Between the wearer's shoulder blades a walking exoskeleton leans on a flat aluminium plate. Please design the cushion for it.

The plate is 230 x 158 mm with 28 mm corners. Seven windows, the largest 62 x 55 mm, take about 157 cm² out of it. From its centre, two M4 button heads stand at (±45, -17) and must be reachable with the cushion glued on. The shoulder straps hang on loops of webbing, 25 mm wide and 2 thick, which come forward through the plate at (±73, -32). Each strap is 50 mm wide and 6 thick, sewn between the two layers of its loop. It begins 12 mm in front of the plate, centred 66.5 mm from the middle, and slants 25° outward from there. The wearer's back lies about 40 mm in front of the plate when he stands easy.

When both hips lift the legs at peak torque, the frame tips against his back and loads this cushion with about 340 N. It is worn for hours in sweat and rain. Twenty a year.

The load is modest if the whole plate shares it: 340 N over about 340 cm² is 10 kPa. Behind the foam the windows leave about 184 cm² of metal, which makes 18.5 kPa there, still light for a firm foam. So the pad takes the plate's full outline, 230 x 158 mm with 28 mm corners, and no hard edge can reach the back.

It is 35 mm thick, which nearly fills the 40 mm to the wearer's back and leaves the foam depth to follow the shoulder blades. The front edge is rounded at 10 mm, so it does not press a line into the skin.

Two slots of 66 x 11 mm let the straps through. The strap with its webbing is 10 thick, and the extra width leaves room for its slant: on its way through the foam the strap sweeps from 44 to 105 mm off the middle, and the slot runs from 40 to 106. Two 10 mm holes give a key access to the plate's screws. The pad is milled from bare, firm closed-cell foam, which does not soak up sweat or rain. The fabric is glued over its front and rounded edge afterwards, because the cutter would take it off the outer 10 mm of a faced block. It is cut out at the slots and holes, where the strap has only 0.5 mm to spare on each side. That suits a thick block with a rounded edge and needs no mould.

The part in CadQuery (millimetres):

```python
"""Upper back pad."""

import cadquery as cq


def both(*points):
    """Each point and its twin across x = 0."""
    return [(s * x, y) for x, y in points for s in (1, -1)]


TUBE_Z = 45
SADDLE_Y = (253, 460)
PAD_T = 35
PAD_EDGE = 10
UPPER_PAD = (230, 158, 477, 2)
STRAP_T = 6
STRAP_W = 50
STRAP_ANCHOR = (73, 445)
WEB_T = 2

width, height, middle, _ = UPPER_PAD
saddle_y = SADDLE_Y[1]

# Outline of the pad, with its two screw holes and the slots for the shoulder straps.
foam = (
    cq.Workplane("XY")
    .box(width, height, PAD_T, centered=(True, True, False))
    .edges("|Z")
    .fillet(28)
)
holes = (
    cq.Workplane("XY")
    .pushPoints(both((TUBE_Z, saddle_y - middle)))
    .circle(10 / 2)
    .extrude(PAD_T)
)
slots = (
    cq.Workplane("XY")
    .pushPoints(both((STRAP_ANCHOR[0], STRAP_ANCHOR[1] - middle)))
    .rect(STRAP_W + 16, STRAP_T + 2 * WEB_T + 1)
    .extrude(PAD_T)
    .edges("|Z")
    .fillet(5.2)
)
foam = foam.cut(holes).cut(slots)

# The edge fillet runs into the outer ends of the strap slots, so the slots come first.
rim = foam.faces(">Z").val().outerWire().Edges()
result = foam.newObject(rim).fillet(PAD_EDGE)
```
